An air cylinder shuts a grab's jaw through this arm. Origin on the jaw's pivot, x outward, y up, mm.
- The jaw's tube, 35 outside diameter, passes through at the origin.
- Two tines, welded to the tube, stand either side with 25 between their faces. Each has 10.5 holes at 33/−6 and 36/−44. Their round heels have a radius of 48.
- The cylinder's fork, 27 wide inside, takes a 16 mm pin at radius 162, angle 108°.
- The cylinder pushes 3.0 kN, at up to 162 from the pivot: 489 N m, many times an hour, over 43° of swing.
- It must be in place on the tube before the tines are welded, and must not be welded itself.
- Wet ore dust. Two per grab, 200 a year.

The gap between the tines sets the thickness, 25 mm, and that is plenty: where the arm leaves its hub it is about 54 mm deep and bends with 3.0 kN × 115 mm = 347 N m, or 29 MPa. S355 plate cut on the laser is enough; only the threads, the pin hole and the tube's bore are machined.

- The hub is 47 mm in radius, just inside the tines' heels, and its 35.3 mm bore slips over the tube. The laser cuts it undersize and it is then bored out, because a laser's error and taper through 25 mm can use up the 0.3 mm of play.
- The torque goes into the tines through M10 threads cut right through, with a screw from either side. The farther pair takes 6.4 kN, or 3.2 kN a screw.
- The arm tapers from 60 mm at the pivot to 38 mm at the pin, which leaves 11 mm of metal round the pin.
- That hole is reamed to 16.1 mm, because the pin turns in it.

The part in build123d (millimetres):

```python
"""Jaw lever."""

import math
from collections import namedtuple
from build123d import *

CUT = Mode.SUBTRACT
PITCH = {3: 0.5, 4: 0.7, 5: 0.8, 6: 1, 8: 1.25, 10: 1.5, 12: 1.75, 14: 1.5, 16: 2, 18: 1.5, 20: 2.5, 24: 3, 30: 2}  # coarse, but for M14, M18 and M30
Holes = namedtuple("Holes", "face spots d depth kind seat pitch", defaults=("plain", None, None))


def facing(way, x=0, y=0, z=0):
    """The plane through a point with its normal along an axis, such as "-y"."""
    normal = [(1 if way[0] == "+" else -1) * (axis == way[1]) for axis in "xyz"]
    return Plane(origin=(x, y, z), x_dir=(0, 1, 0) if way[1] == "x" else (1, 0, 0), z_dir=normal)


def polar(r, angle, x=0, y=0):
    return x + r * math.cos(math.radians(angle)), y + r * math.sin(math.radians(angle))


def wrap(*discs):
    """The outline of a band drawn anticlockwise round discs (x, y, radius)."""
    ways = []
    for (x0, y0, r0), (x1, y1, r1) in zip(discs, discs[1:] + discs[:1]):
        ways.append(math.degrees(math.atan2(y1 - y0, x1 - x0) - math.acos((r0 - r1) / math.hypot(x1 - x0, y1 - y0))))
    with BuildSketch() as sketch:
        with BuildLine():
            for k, (x, y, r) in enumerate(discs):
                come, go, (x1, y1, r1) = ways[k - 1], ways[k], discs[(k + 1) % len(discs)]
                if r:
                    ThreePointArc(polar(r, come, x, y), polar(r, come + (go - come) % 360 / 2, x, y), polar(r, go, x, y))
                Line(polar(r, go, x, y), polar(r1, go, x1, y1))
        make_face()
    return sketch.sketch


def slab(sketch, z0, z1, at=Plane.XY, mode=Mode.ADD):
    return extrude(at.offset(z0) * sketch, amount=z1 - z0, dir=at.z_dir, mode=mode)


def rod(d, z0, z1, at=Plane.XY, mode=Mode.ADD, spots=((0, 0),)):
    with Locations(*[at.location * Pos(x, y, (z0 + z1) / 2) for x, y in spots]):
        Cylinder(d / 2, abs(z1 - z0), mode=mode)


def drill(*rows):
    for row in rows:
        if row.seat:
            rod(row.seat[0], 0, row.seat[1], row.face, CUT, row.spots)
        rod(row.d, -row.depth, 0, row.face, CUT, row.spots)
        if row.kind == "blind":
            rod(tap_drill(row.d), -row.depth - 3 * PITCH[row.d], 0, row.face, CUT, row.spots)
        if row.kind in ("stopped", "dowel"):
            with Locations(*[row.face.location * Pos(x, y, -row.depth - 0.15 * row.d) for x, y in row.spots]):
                Cone(0, row.d / 2, 0.3 * row.d, mode=CUT)


def tap_drill(d):
    return round(d - PITCH[d], 1)


LEVER_BOLTS = [(33, -6), (36, -44)]
QUILL_D = 35
TINE_BORE = QUILL_D + 0.3
LEVER_T, LEVER_PIN = 25, polar(162, 108)
LEVER_HOLES = {"pin": Holes(facing("+z", z=LEVER_T), [LEVER_PIN], 16.1, LEVER_T, "reamed"), "screws": Holes(facing("+z", z=LEVER_T), LEVER_BOLTS, 10, LEVER_T, "through")}

with BuildPart() as lever:
    slab(wrap((0, 0, 47), (*LEVER_BOLTS[1], 20)), 0, LEVER_T)
    slab(wrap((0, 0, 30), (*LEVER_PIN, 19)), 0, LEVER_T)
    rod(TINE_BORE, 0, LEVER_T, mode=CUT)
    drill(*LEVER_HOLES.values())

result = lever.part
```
